The left leg of a 245 mm toy robot is a hollow shell in two halves, parted on an upright plane that runs fore and aft. Yours is the outer one, the side that people see, so apart from the hip's screw no joining hardware may show on it. It should look like armour, with knee and ankle drums.

Take the hip axis and the parting plane as datum; "out" is away from the body.
- Hip: a 5 mm steel axle ends 1.75 out. A screw with a 7.8 washer head goes into its end last, from outside, and must not clamp the leg.
- Ankle: 78 below the hip. The foot's cheek, 9.5 to 11.1 out, has a 6.15 hole in which the leg must pivot.
- Levelling link: 7 wide and 6.4 thick, centred 2 out. It hangs from a fixed dowel 16.5 ahead of the hip, and its eye must be in line when the leg is pushed on from the side.

The leg rocks ±8.6°. A child may push the sole sideways with 30 N. 100,000 a year.

All the features inside point at the parting plane, so a plain two-part mould can form them. The shell is ABS, 1.5 thick, with the armour as raised panels. Over a plain core these would be solid, 2.8 at the shin plate and 3.6 at its two ribs, which would sink in plain sight and take nearly six times as long to cool as 1.5. So the core rises behind the plates until 1.5 is left, at the thigh under the louvres. It stops short of their edges, where the step needs its wall. The shin's ribs and the lip below the knee cap come to 2.3, which still takes 2.4 times as long to cool as 1.5; the low knee band, the heel's disc and the thigh plate between its louvres come to 2.1. The lip's last 3, on the leg's side, are still 3.2, because the core rises only ahead of them; they take 4.6 times as long as 1.5 and may sink in plain sight. Before the mould is made, the core should rise from 1.5 farther back there.

At the hip a boss carries a short bore, 5.15 across, that ends 1.5 out. The axle stands 0.25 beyond it, so the washer head tightens on steel and the leg stays free. A well 8.6 wide takes the head. The bore is only 1.2 long, which makes it the spot to test under the side push.

At the ankle a 6 mm peg grows from the drum's floor and passes right through the cheek. It is hollow, but its wall is still 2.6 thick at the root, on a face of 1.5, so the drum's face sinks there, and a flat face would show it. The disc inside the face's ring, 9.2 across, is therefore a dish 0.3 deep, which hides the sink and leaves 1.2 at its middle.

A notched rib 8.5 below the hip guides the link. It holds the eye before the dowel while the leg goes on, and keeps it there afterwards.

Two posts in the shin take tapping screws from the inner half, so none shows outside. Their 3.8 mm noses locate the halves.

The model, in FreeCAD:

```python
"""Left leg outer, drawn where it stands on the robot: x runs out from the robot's middle, y backward and z up from the floor.

The parting plane is x = 27.5, and the hip's axis lies at y = 9, z = 100.
"""

import math
import FreeCAD as App
import Part
from FreeCAD import Vector

FRONT, BACK = -1, 1
OUTER, INNER = 1, -1
WALL = 1.5
RIB = 1.2
DRAFT = 1
PLAY = 0.25  # between moving mouldings
PIN_PLAY = 0.15
BEVEL = 0.8  # raised panels have a bevel for their blend
PILOT_D = 1.85
BOSS_D = 4.8
SPIGOT_D = 3.8
SPIGOT_H = 1.2
HIP = (9, 100)
ANKLE = (9, 22)
LINK_AHEAD = 16.5  # the levelling link lies so far before hip and ankle
LINK_TOP = (HIP[0] - LINK_AHEAD, HIP[1])
LEG = [(8, -23.3, 26.5, 21.3, 3, 23.6, 3), (25, -23.3, 26, 20.8, 3, 23.3, 3), (35, -23, 23.3, 19.8, 3, 21.7, 3), (45, -21.2, 18, 18.3, 3, 18.7, 3),
       (55, -19.3, 12.6, 17, 3, 16, 3), (66, -18.2, 8, 15.8, 3, 13.7, 3), (75, -18, 7, 15.2, 3, 12.7, 3), (85, -18.3, 10.5, 15.2, 3.2, 12.2, 3),
       (94, -17.7, 14.8, 15.3, 3.6, 12, 2.8), (102, -15.5, 15.5, 15.3, 3.6, 10.3, 2.6), (107.3, -11.5, 13, 15.2, 3.6, 7, 2.4), (110.3, -6.5, 9.3, 13.5, 3.2, 3.8, 2.2),
       (111.6, -2, 5.5, 10, 3, 2, 2)]
SEAM_X, FOOT_X = 27.5, 29.5
SKIRT = [(-30, 40.1), (-22, 38.4), (-14, 34.8, 8), (-4, 28.2), (2, 23), (17, 23), (20.5, 26.3), (35, 28.5), (35, 130), (-30, 130)]
KNEE, KNEE_D, KNEE_X, ANKLE_D, ANKLE_X = (3, 73.5), 14.5, (7.5, 44.2), 22, (2.8, 56)
KNEE_CAP = [(-3, 65), (20, 65.5), (20, 83), (7, 88.8, 16), (-3, 89.3)]  # from the seam outward
SHIN_LIP = [(-3, 62.4), (20, 62.8), (20, 67.4), (-3, 67.8)]
KNEE_BAND = [(-6, 77), (9, 83), (24, 83), (24, 90), (8, 88), (-6, 84.3)]
SHIN_PLATE = [(-8, 62.3, 1.5), (4.5, 62.3, 2), (13.5, 42, 6), (14.5, 26), (-2, 26), (-9.5, 36, 4), (-7.5, 50)]
SHIN_RIBS, SHIN_LINES = (41.5, 47.5), [(44, 36.5), (54.5, 48)]  # the lines fall from y = -30 to 30
CALF = [(-3, 53.5), (4, 54, 4), (6.5, 64, 1.5), (-3, 64.4)]
HEEL_RINGS, HEEL_RING_Z = [(14.6, 0.6), (8, 1.2)], 26  # diameter and height
THIGH_PLATE = [(-9, 90.5, 1), (0.5, 90.5, 1), (3, 106, 1), (-6.5, 106, 1)]
THIGH_LOUVRES = [(-3.9, 93.8), (-3.2, 98.2), (-2.4, 102.6)]
SHIN_SCREWS = [(-16.2, 49.5), (13.5, 45)]
HIP_D = 5
ANKLE_PEG_D = 6
ANKLE_DISH = 0.3  # it hides the sink over the peg's root
LINK_W = 7
LINK_RIB = 6.4
LINK_GUIDE_Z = 91.5
CHEEK_X = (7.5, 9.1)  # the sole's two walls, which carry every pin of the foot


def spot(axis, u, v, h):
    return Vector(*{"x": (h, u, v), "y": (u, h, v), "z": (u, v, h)}[axis])


def oblong(u0, u1, v0, v1, radius=0):
    return [(u0, v0, radius), (u1, v0, radius), (u1, v1, radius), (u0, v1, radius)]


def clean(shape):
    """The shape, with neighbouring faces merged where they lie on one surface."""
    unify = Part.ShapeUpgrade.UnifySameDomain(shape)
    unify.build()
    return unify.shape()


def sewn(faces):
    """The solid that the faces enclose."""
    skin = Part.Compound(faces)
    skin.sewShape()
    return Part.Solid(skin.Shells[0])


def along(edge, t):
    """The point at a share t of the edge's way."""
    return edge.valueAt(edge.FirstParameter + t * (edge.LastParameter - edge.FirstParameter))


def ruled(a, b):
    return Part.makeLoft([Part.Wire([a]), Part.Wire([b])], False, True).Faces[0]


def grown(corners, by):
    """The outline, moved outward all round."""
    points = [Vector(c[0], c[1], 0) for c in corners]
    turn = math.copysign(1, sum(a.cross(b).z for a, b in zip(points, points[1:] + points[:1])))
    out = []
    for k, corner in enumerate(corners):
        a, b = (points[k] - points[k - 1]).normalize(), (points[(k + 1) % len(points)] - points[k]).normalize()
        p = points[k] + Vector(a.y + b.y, -a.x - b.x, 0) * (turn * by / (1 + a.dot(b)))
        radius = corner[2] if len(corner) > 2 else 0
        out.append((p.x, p.y, radius and max(radius + by * turn * math.copysign(1, a.cross(b).z), 0.1)))
    return out


def edges_round(points, radii):
    """Lines through the points and arcs at their corners, as a closed chain."""
    runs = []
    for k, (p, radius) in enumerate(zip(points, radii)):
        if not radius:
            runs.append((p,))
            continue
        a, b = (points[k - 1] - p).normalize(), (points[(k + 1) % len(points)] - p).normalize()
        half = a.getAngle(b) / 2
        cut = radius / math.tan(half)
        runs.append((p + a * cut, p + (a + b).normalize() * (radius / math.sin(half) - radius), p + b * cut))
    edges = []
    for run, after in zip(runs, runs[1:] + runs[:1]):
        if len(run) > 1:
            edges.append(Part.Arc(*run).toShape())
        edges.append(Part.LineSegment(run[-1], after[0]).toShape())
    return edges


def prism(axis, corners, start, end, draft=DRAFT, grow=0):
    """An outline drawn at start and extruded to end. It narrows by the draft on its way, or widens if that is negative."""
    rings = [grown(corners, grow), grown(corners, grow - abs(end - start) * math.tan(math.radians(draft)))]
    low, high = (edges_round([spot(axis, u, v, h) for u, v, _ in ring], [c[2] for c in ring]) for ring, h in zip(rings, (start, end)))
    sides = []
    for a, b in zip(low, high):
        if isinstance(a.Curve, Part.Line):
            sides.append(Part.Face(Part.makePolygon([along(a, 0), along(a, 1), along(b, 1), along(b, 0), along(a, 0)])))
        else:
            sides.append(ruled(a, b))
    return sewn([Part.Face(Part.Wire(low)), *sides, Part.Face(Part.Wire(high))])


def rod(axis, at, d, start, end, draft=0.5):
    """A round pin or hole, d across at start, with draft like a prism."""
    base, way = spot(axis, *at, start), spot(axis, 0, 0, end - start)
    length = abs(end - start)
    if not draft:
        return Part.makeCylinder(d / 2, length, base, way)
    return Part.makeCone(d / 2, d / 2 - length * math.tan(math.radians(draft)), length, base, way)


def turned(axis, profile, at=(0, 0), grow=0):
    """A profile of corners (r, h) or (r, h, radius), revolved. Its seam lies between the partings."""
    ring = [(r * bool(c[0]), h, radius) for c, (r, h, radius) in zip(profile, grown(profile, grow))]
    points = [spot(axis, at[0] + r * 0.6, at[1] - r * 0.8, h) for r, h, _ in ring]
    return Part.Face(Part.Wire(edges_round(points, [c[2] for c in ring]))).revolve(spot(axis, *at, 0), spot(axis, 0, 0, 1), 360)


def beyond(axis, side, parting=0):
    """All that lies on one side of a parting plane."""
    return prism(axis, oblong(-300, 300, -300, 300), parting, parting + side * 300, 0)


def evenly(rows, count):
    """Rows at even steps, on curves that pass through the given ones and never overshoot them."""
    steps = [math.hypot(b[0] - a[0], max(abs(b[1] - a[1]), abs(b[2] - a[2]))) for a, b in zip(rows, rows[1:])]
    rates = [[(v - u) / h for u, v in zip(a, b)] for a, b, h in zip(rows, rows[1:], steps)]
    slopes = [rates[0], *([2 * p * q / (p + q) if p * q > 0 else 0 for p, q in zip(a, b)] for a, b in zip(rates, rates[1:])), rates[-1]]
    out = []
    for i in range(count):
        s, k = i * sum(steps) / (count - 1), 0
        while k < len(steps) - 1 and s > steps[k]:
            s, k = s - steps[k], k + 1
        t, h = s / steps[k], steps[k]
        out.append([(1 + 2 * t) * (1 - t) ** 2 * a + t * (1 - t) ** 2 * h * p + t * t * (3 - 2 * t) * b + t * t * (t - 1) * h * q for a, b, p, q in zip(rows[k], rows[k + 1], slopes[k], slopes[k + 1])])
    return out


def even_spline(points, start, end):
    """A cubic spline that passes the points at parameters 0, 1, 2 and so on, with the given derivatives at its ends."""
    last = len(points) - 1
    ratios, slopes = [0], [start]
    for before, after in zip(points, points[2:]):
        ratios.append(1 / (4 - ratios[-1]))
        slopes.append(((after - before) * 3 - slopes[-1]) * ratios[-1])
    slopes.append(end)
    for k in range(last - 1, 0, -1):
        slopes[k] = slopes[k] - slopes[k + 1] * ratios[k]
    ahead = [p + s * (1 / 3) for p, s in zip(points, slopes)]
    behind = [p - s * (1 / 3) for p, s in zip(points, slopes)]
    poles = [points[0], ahead[0], *(ahead[k] * 2 - behind[k + 1] for k in range(1, last)), behind[-1], points[-1]]
    curve = Part.BSplineCurve()
    curve.buildFromPolesMultsKnots(poles, [4] + [1] * (last - 1) + [4], [float(k) for k in range(last + 1)], False, 3)
    return curve.toShape()


def arch(axis, z, u0, u1, base, high, n, draft):
    """Half a superellipse at height z, from u0 to u1, that rises from base along the axis. n: 2 an ellipse, 6 nearly square."""
    half, lean = (u1 - u0) / 2, math.tan(math.radians(draft)) * abs(high)
    turns = [k * math.pi / 200 for k in range(201)]
    rise = [math.sin(t) ** (2 / n) if 0 < k < 200 else 0 for k, t in enumerate(turns)]
    fine = [spot(axis, u0 + half + (half - lean * r) * math.copysign(abs(math.cos(t)) ** (2 / n), math.cos(t)), z, base + high * r) for t, r in zip(turns, rise)]
    run = [0]
    for a, b in zip(fine, fine[1:]):
        run.append(run[-1] + (b - a).Length)
    points = [fine[0]]
    for k in range(1, 12):
        s = run[-1] * k / 12
        i = sum(r <= s for r in run) - 1
        points.append(fine[i] + (fine[i + 1] - fine[i]) * ((s - run[i]) / (run[i + 1] - run[i])))
    points.append(fine[-1])
    ways = [spot(axis, -lean, 0, way * high).normalize() * (run[-1] / 12) for way in (1, -1)]
    return even_spline(points, *ways)


def sections(rows, grow, count):
    """Even rows (z, u0, u1, height, fullness), moved outward square to the surface."""
    rows, out = evenly(rows, count), []
    for k, (z, u0, u1, high, n) in enumerate(rows):
        a, b = rows[max(k - 1, 0)], rows[min(k + 1, count - 1)]
        slopes = [way * (b[i] - a[i]) / (b[0] - a[0]) for i, way in ((1, -1), (2, 1), (3, 1))]
        mean = (slopes[0] + slopes[1]) / 2
        shift = -grow * mean / math.hypot(1, mean)
        more = [grow * math.hypot(1, m) + m * shift for m in slopes]
        out.append((z + shift, u0 - more[0], u1 + more[1], high + more[2], n))
    return out


def half_loft(rows, axis, side, grow, parting=0, count=20):
    """A half shell's solid, lofted upward through rows. It rises along the axis from a little behind the parting."""
    behind = 0.6 - grow / 10
    arches = [arch(axis, z, u0, u1, parting - side * behind, side * (high + behind), n, 1.5) for z, u0, u1, high, n in sections(rows, grow, count)]
    wires = [Part.Wire([e, Part.LineSegment(along(e, 1), along(e, 0)).toShape()]) for e in arches]
    return Part.makeLoft(wires, True, False, False, 8)


def pilot(axis, at, side, parting, depth):
    return rod(axis, at, PILOT_D + 0.05, parting - side * 2, parting + side * depth)


def screw_post(axis, at, side, parting=0):
    """The tube that takes a tapping screw. It runs up to the shell's inner face."""
    return rod(axis, at, BOSS_D, parting, parting + side * 40, -0.5).cut(pilot(axis, at, side, parting, 41))


def spigot(axis, at, side, parting=0):
    """A post's nose, which locates the other half."""
    return rod(axis, at, SPIGOT_D, parting + side * 0.5, parting - side * SPIGOT_H).cut(pilot(axis, at, side, parting, 1))


def raised(skin, axis, outlines, side, parting=0, draft=DRAFT):
    """Panels: what lies of a larger skin inside the outlines."""
    return [skin.common(prism(axis, corners, parting + side * 42, parting - side * 3, -draft, -0.3 * draft)) for corners in outlines]


def crown(rows, grow, way=0):
    """How far a half shell's skin rises at a place (u, z); or, with a way, how far it reaches to the front or back at (height, z)."""
    fine = sections(rows, grow, 200)

    def rise(u, z):
        _, u0, u1, high, n = min(fine, key=lambda row: abs(row[0] - z))
        fall = lambda t: max(1 - abs(t) ** n, 0) ** (1 / n)
        return (u1 - u0) / 2 * fall(u / high) + way * (u0 + u1) / 2 if way else high * fall((2 * u - u0 - u1) / (u1 - u0))
    return rise


def stencil(corners, side, rise, base=-3):
    """An outline, drawn out along y, whose wall leans over into a bevel where it comes through a skin."""
    def ring(grow, level):
        flat = grown(corners, grow)
        edges = []
        for edge in edges_round([Vector(u, v, 0) for u, v, _ in flat], [c[2] for c in flat]):
            points = [along(edge, k / 4) for k in range(5)]
            curve = Part.BSplineCurve()
            curve.interpolate(Points=[Vector(p.x, side * level(p.x, p.y), p.y) for p in points], Parameters=[0.0, 1.0, 2.0, 3.0, 4.0])
            edges.append(curve.toShape())
        return edges

    foot, head = (0.5, 0), (-BEVEL - 0.2, -BEVEL - 0.5)
    rings = [ring(foot[0], lambda u, v: base), ring(foot[1], lambda u, v: max(rise(u, v) - BEVEL - 0.3, base + 1.5)), ring(head[0], lambda u, v: max(rise(u, v) + 0.15, base + 2.8)), ring(head[1], lambda u, v: 42)]
    walls = [ruled(a, b) for low, high in zip(rings, rings[1:]) for a, b in zip(low, high)]
    return sewn([Part.Face(Part.Wire(rings[0])), *walls, Part.Face(Part.Wire(rings[-1]))])


def leg_rows(side):
    return [(*r[:3], *(r[3:5] if side == INNER else r[5:])) for r in LEG]


skins = {}


def leg_skin(side, grow=0):
    if (side, grow) not in skins:
        skins[side, grow] = half_loft(leg_rows(side), "x", side, grow, SEAM_X, 24)
    return skins[side, grow]


def leg_plate(side, way, high, outline):
    """A plate across the seam, on the front or the back of the leg."""
    rise = crown(leg_rows(side), high, way)
    corners = [(SEAM_X + side * c[0], *c[1:]) for c in outline]
    return leg_skin(side, high).common(stencil(corners, way, lambda x, z: rise(x - SEAM_X, z), 4))


def barrel(at, d, face, side, root, grow=0, dish=0):
    """The drum of knee or ankle, with a bevel and a ring on its face. The disc inside the ring is flat or a dish."""
    r = d / 2
    ring = [] if grow else [(0.6 * r, 0), (0.56 * r, 0.5), (0.46 * r, 0.5), (0.42 * r, 0)]
    middle = [(0.21 * r, dish, 30), (0, dish)] if dish and not grow else [(0, 0)]
    profile = [(0, root), (r + root / 50, root), (r, 2.2), (r - 1.8, 0), *ring, *middle]
    return turned("x", [(c[0], face - side * c[1], *c[2:]) for c in profile], at, grow)


def leg_drums(side, grow=0):
    k = side == OUTER
    return [barrel(KNEE, KNEE_D, KNEE_X[k], side, abs(KNEE_X[k] - SEAM_X) + 0.4 - 2 * grow, grow), barrel(ANKLE, ANKLE_D, ANKLE_X[k], side, 11 - grow, grow, ANKLE_DISH)]


def leg_room(side, grow=-WALL):
    return clean(leg_skin(side, grow).fuse(leg_drums(side, grow)))


def ankle_peg(side):
    """It turns in the sole's cheek."""
    floor, shoulder, tip = ANKLE_X[side == OUTER] - side, FOOT_X + side * (CHEEK_X[1] + PLAY), FOOT_X + side * (CHEEK_X[0] - 1.5)
    r = ANKLE_PEG_D / 2
    return turned("x", [(1.75, tip), (r - 0.35, tip), (r - 0.05, tip + side * 0.3), (r, shoulder), (r + 0.8, shoulder), (r + 1.1, floor), (1.45, floor)], ANKLE)


def leg_half(side):
    """The outside of a half of the left leg, still solid."""
    plates = [SHIN_PLATE, *[THIGH_PLATE] * (side == OUTER)]
    lines = [prism("x", [(-30, z0 - 0.3), (30, z1 - 0.3), (30, z1 + 0.3), (-30, z0 + 0.3)], SEAM_X - side, SEAM_X + side * 28, -0.5) for z0, z1 in SHIN_LINES]
    half = clean(leg_skin(side).cut([line.cut(leg_skin(side, -0.35)) for line in lines]))
    panels = [
        *raised(leg_skin(side, 0.6), "x", [KNEE_BAND], side, SEAM_X),
        leg_plate(side, FRONT, 0.9, KNEE_CAP),
        leg_plate(side, FRONT, 1.7, SHIN_LIP),
        leg_plate(side, BACK, 1.3, CALF),
        *(leg_skin(side, high).common(rod("y", (SEAM_X - side * 0.3, HEEL_RING_Z), d, 15, 30, 0)) for d, high in HEEL_RINGS),
        *raised(leg_skin(side, 1.3), "x", plates, side, SEAM_X),
        *raised(leg_skin(side, 2.1), "x", [oblong(-5, 7.5, z - 1.7, z + 1.7, 1.5) for z in SHIN_RIBS], side, SEAM_X),
    ]
    for panel in panels:
        half = clean(half.fuse(panel))
    half = clean(half.common(prism("x", SKIRT, SEAM_X, SEAM_X + side * 35)))
    return clean(half.fuse([drum.common(beyond("x", side, SEAM_X)) for drum in leg_drums(side)]))


def armour_room():
    """Here the core rises behind the armour until 1.5 is left. It stops short of the plates' edges, where the step needs its wall."""
    core = lambda high: leg_skin(OUTER, high - WALL)
    knee = [*SHIN_LIP[:2], *KNEE_CAP[2:]]  # cap and lip together
    sides = [(SHIN_PLATE, 1.3), (THIGH_PLATE, 0.7)]  # the louvres go down to 0.7
    rooms = [core(high).common(prism("x", plate, SEAM_X - 1, SEAM_X + 40, DRAFT, -1.2)) for plate, high in sides]
    for plate, way, high in ((knee, FRONT, 0.9), (CALF, BACK, 1.3)):
        rooms.append(core(high).common(prism("y", [(SEAM_X + c[0], *c[1:]) for c in plate], way * 7, way * 30, 0, -WALL)))
    d, high = HEEL_RINGS[0]
    rooms.append(core(high).common(rod("y", (SEAM_X - 0.3, HEEL_RING_Z), d - 2 * WALL, 15, 30, 0)))
    return rooms


def hip_pocket():
    r = (HIP_D + PIN_PLAY) / 2
    return turned("x", [(0, SEAM_X - 1), (r + 1.3, SEAM_X - 1), (r, SEAM_X + 0.3), (r, SEAM_X + WALL), (4.3, SEAM_X + WALL), (4.7, 45), (0, 45)], HIP)


def link_guide():
    """A notched rib. It holds the link's eye before the dowel while the leg is pushed on, and keeps it there."""
    y, z, wide = LINK_TOP[0], LINK_GUIDE_Z, LINK_W / 2 + 0.3
    notch = prism("x", oblong(y - wide, y + wide + 0.2, z - 2, z + 2), FOOT_X + LINK_RIB / 2 + 0.5, SEAM_X - 1, -DRAFT)
    return prism("x", oblong(-20, y + wide + 2.2, z - RIB / 2, z + RIB / 2), SEAM_X + 0.5, 42, -0.5).cut(notch)


def make_left_leg_outer():
    posts = [*(screw_post("x", at, OUTER, SEAM_X) for at in SHIN_SCREWS), rod("x", HIP, 11.6, SEAM_X, 45, -DRAFT), link_guide()]
    louvres = [prism("x", oblong(y - 3, y + 3, z - 1.3, z + 1.3, 0.8), 32, 45, -DRAFT) for y, z in THIGH_LOUVRES]
    leg = leg_half(OUTER)
    leg = clean(leg.cut([louvre.cut(leg_skin(OUTER, 0.7)) for louvre in louvres]))
    room = clean(leg_room(OUTER).fuse(armour_room()))
    leg = clean(leg.cut(clean(room.cut(posts))))
    leg = clean(leg.fuse([*(spigot("x", at, OUTER, SEAM_X) for at in SHIN_SCREWS), ankle_peg(OUTER)]))
    return clean(leg.cut(hip_pocket()))


result = make_left_leg_outer()
Part.show(result)
```
